Design the platen of a boring mill's rotary table: 2,000 mm square, within a 2,650 mm turning circle, 20 a year. It carries 20 t and holds 16 kN m under coolant. Its top must be parallel to its seat within 0.02 mm in 300.

Datum: middle of the top.
- Fixtures: M24 threads at x ±267 and ±534, y ±890 mm.
- Turntable: flat face 210 mm down, 1,810 mm across, spigot 399.8 x 15 mm, O-ring of 436 mm mean diameter. Threads: six M30 at radius 500 mm from 30°, four M24 at 450 mm from 45°. Four 25 mm dowels at 375 mm from 0°.
- Bearing under the turntable: radius 475 to 565 mm.
- Centre bush: 220 mm pilot to 70 mm down, 280 mm flange 30 mm thick, six M10 screws at radius 125 mm.
- Encoder below: 300 mm bore.

The crane lifts 10 t; the rest of the table weighs about 5.4 t.

Solid, this platen would weigh 3.94 m² x 0.21 m x 7,200 kg/m³ = 6.0 t, too much for the crane with the rest of the table. I make it a ribbed plate, open below, estimated at 3.0 t and to be weighed.

GJL-300 is cast with a foam pattern, which suits 20 a year and needs no draft. After stress relief it is machined, and both faces are ground parallel.

Cutting 170 mm off each corner brings the swing from 2,828 to 2,599 mm. The skin is 60 mm thick, but 92 mm under the fixture rows, where 57 mm deep drillings would otherwise leave 3 mm.

Radial ribs join three rings. The inner one reaches out to radius 235 mm and covers the O-ring. The middle ring, 465 to 510 mm, stands over the bearing's inner edge and takes the M30 bolts. The outer one, 840 to 880 mm, rests near the turntable's rim.

Bolt heads are sunk below the top. The 400 mm recess leaves 0.2 mm for centring by dial gauge before the dowel holes are reamed.

The model, in CadQuery:

```python
"""Platen. The origin is the middle of its underside, 210 mm below the brief's datum; z points up."""

from math import sqrt
import cadquery as cq

PITCH = {4: 0.7, 5: 0.8, 6: 1, 8: 1.25, 10: 1.5, 12: 1.75, 16: 2, 24: 3, 30: 3.5, 36: 4}  # ISO 261
CORE = {4: 3.3, 5: 4.2, 6: 5, 8: 6.8, 10: 8.5, 12: 10.2, 16: 14, 24: 21, 30: 26.5, 36: 32}
CLEAR = {4: 4.5, 5: 5.5, 6: 6.6, 8: 9, 10: 11, 12: 13.5, 16: 17.5, 24: 26, 30: 33}  # ISO 273
SINK = {4: 8, 5: 10, 6: 11, 8: 15, 10: 18, 12: 20, 16: 26, 24: 40, 30: 50}  # DIN 974
EDGE = (1, 1)
LEAD_IN = (1, 3)
PLATEN, PLATEN_T, CORNER, PLATEN_CHAMFER = 2000, 210, 170, 5
PLATEN_SKIN, PLATEN_WALL, PLATEN_RIB, PLATEN_RIBS = 60, 42, 32, 12
PLATEN_RINGS = [(0, 235), (465, 510), (840, 880)]  # ring ribs, from radius to radius
WORK_HOLE, WORK_HOLE_DEPTH, WORK_PITCH, WORK_ROW_Y = 24, 48, 267, 890
WORK_STRIP_Y, WORK_STRIP_T = 820, 92  # the skin is thicker under the rows
WORK_HOLES = [(k * WORK_PITCH, s * WORK_ROW_Y) for k in (-2, -1, 1, 2) for s in (-1, 1)]
PLATEN_EYES = [(k * WORK_PITCH, s * WORK_ROW_Y) for k in (-3, 3) for s in (-1, 1)]
EYE = 36
EYE_DEPTH = 60
PLATEN_TAPS, PLATEN_TAP_CHAMFER = [(WORK_HOLES, WORK_HOLE, WORK_HOLE_DEPTH), (PLATEN_EYES, EYE, EYE_DEPTH)], 3
PLATEN_BOLTS, PLATEN_BOLT_SINK, PLATEN_BOLT_BOSS = (500, 6, 30), 55, 110
PLATEN_SCREWS, PLATEN_SCREW_SINK, PLATEN_SCREW_BOSS = (450, 4, 45), 48, 90
PLATEN_DOWELS, PLATEN_DOWEL, PLATEN_DOWEL_MOUTH, PLATEN_DOWEL_BOSS = (375, 4, 0), (25, 100), 32, 80
SPIGOT_D, SPIGOT_H = 400, 15  # centres it on the turntable
CAST_R = 10  # corners of cored rooms
BUSH_D, BUSH_FLANGE_T, BUSH_SCREWS = 280, 30, (125, 6, 0)
BUSH_PILOT_D = 220
BUSH_H = 70
CENTRE_ROOM_R = 150


def circle(pattern):
    """A hole circle as radius, first angle, full turn and count."""
    r, count, first = pattern
    return r, first, 360, count


def platen_outline(inset=0):
    """The square with its corners cut off, all sides moved inward by inset."""
    side = PLATEN - 2 * inset
    corner = CORNER - (2 - sqrt(2)) * inset
    return cq.Sketch().rect(side, side).vertices().chamfer(corner).reset()


def platen_cells():
    """Cells between ring ribs, radial ribs and bosses."""
    cells = platen_outline(PLATEN_WALL)
    for inner, outer in reversed(PLATEN_RINGS):
        cells.circle(outer, mode="s")
        if inner:
            cells.circle(inner)
    cells.parray(PLATEN / 2, 0, 360, PLATEN_RIBS).rect(PLATEN, PLATEN_RIB, mode="s").reset()
    r, count, first = PLATEN_SCREWS
    cells.parray(r + PLATEN / 2, first, 360, count).rect(PLATEN, PLATEN_RIB, mode="s").reset()
    for pattern, d in ((PLATEN_BOLTS, PLATEN_BOLT_BOSS), (PLATEN_SCREWS, PLATEN_SCREW_BOSS), (PLATEN_DOWELS, PLATEN_DOWEL_BOSS)):
        cells.parray(*circle(pattern)).circle(d / 2, mode="s").reset()
    return cells.clean().reset().vertices().fillet(CAST_R).reset()


def platen_body():
    """The ribbed plate without its holes."""
    plate = (
        cq.Workplane("XY")
        .placeSketch(platen_outline())
        .extrude(PLATEN_T)
        .faces("<Z or >Z")
        .edges()
        .chamfer(PLATEN_CHAMFER)
    )
    cells = cq.Workplane("XY").placeSketch(platen_cells()).extrude(PLATEN_T - PLATEN_SKIN)
    strips = (
        cq.Workplane("XY", origin=(0, 0, PLATEN_T - WORK_STRIP_T))
        .placeSketch(platen_outline().rect(PLATEN, 2 * WORK_STRIP_Y, mode="s").reset())
        .extrude(WORK_STRIP_T - PLATEN_SKIN)
    )
    return plate.cut(cells).union(strips)


def platen_bore():
    """From below: recess for the spigot, room of the encoder, pilot and seat of the bush."""
    spigot_r, pilot_r, seat_r = SPIGOT_D / 2, BUSH_PILOT_D / 2, (BUSH_D + 1) / 2
    recess_z, room_z, seat_z = SPIGOT_H + 2, PLATEN_T - BUSH_H, PLATEN_T - BUSH_FLANGE_T
    return (
        cq.Workplane("XZ")
        .polyline([
            (0, 0),
            (spigot_r + LEAD_IN[0], 0),
            (spigot_r, LEAD_IN[1]),
            (spigot_r, recess_z),
            (CENTRE_ROOM_R, recess_z),
            (CENTRE_ROOM_R, room_z),
            (pilot_r, room_z),
            (pilot_r, seat_z - LEAD_IN[1]),
            (pilot_r + LEAD_IN[0], seat_z),
            (seat_r, seat_z),
            (seat_r, PLATEN_T - EDGE[1]),
            (seat_r + EDGE[0], PLATEN_T),
            (0, PLATEN_T),
        ])
        .close()
        .revolve(360, (0, 0, 0), (0, 1, 0))
    )


top = cq.Workplane("XY", origin=(0, 0, PLATEN_T))
bush_seat = cq.Workplane("XY", origin=(0, 0, PLATEN_T - BUSH_FLANGE_T))

platen = platen_body().cut(platen_bore())

# counterbored
for pattern, d, sink in ((PLATEN_BOLTS, 30, PLATEN_BOLT_SINK), (PLATEN_SCREWS, 24, PLATEN_SCREW_SINK)):
    platen = platen.copyWorkplane(top).polarArray(*circle(pattern)).cboreHole(CLEAR[d], SINK[d], sink)

# dowelled
platen = (
    platen.copyWorkplane(top)
    .polarArray(*circle(PLATEN_DOWELS))
    .cboreHole(PLATEN_DOWEL[0], PLATEN_DOWEL_MOUTH, PLATEN_T - PLATEN_DOWEL[1] / 2)
)

# tapped
platen = (
    platen.copyWorkplane(bush_seat)
    .polarArray(*circle(BUSH_SCREWS))
    .cboreHole(CORE[10], 10, 24, 24 + 3 * PITCH[10])
)
for places, d, depth in PLATEN_TAPS:
    platen = (
        platen.copyWorkplane(top)
        .pushPoints(places)
        .cboreHole(CORE[d], d, depth, depth + 3 * PITCH[d])
        .copyWorkplane(top)
        .pushPoints(places)
        .cskHole(CORE[d], d + 2 * PLATEN_TAP_CHAMFER, 90, depth)
    )

result = platen
```
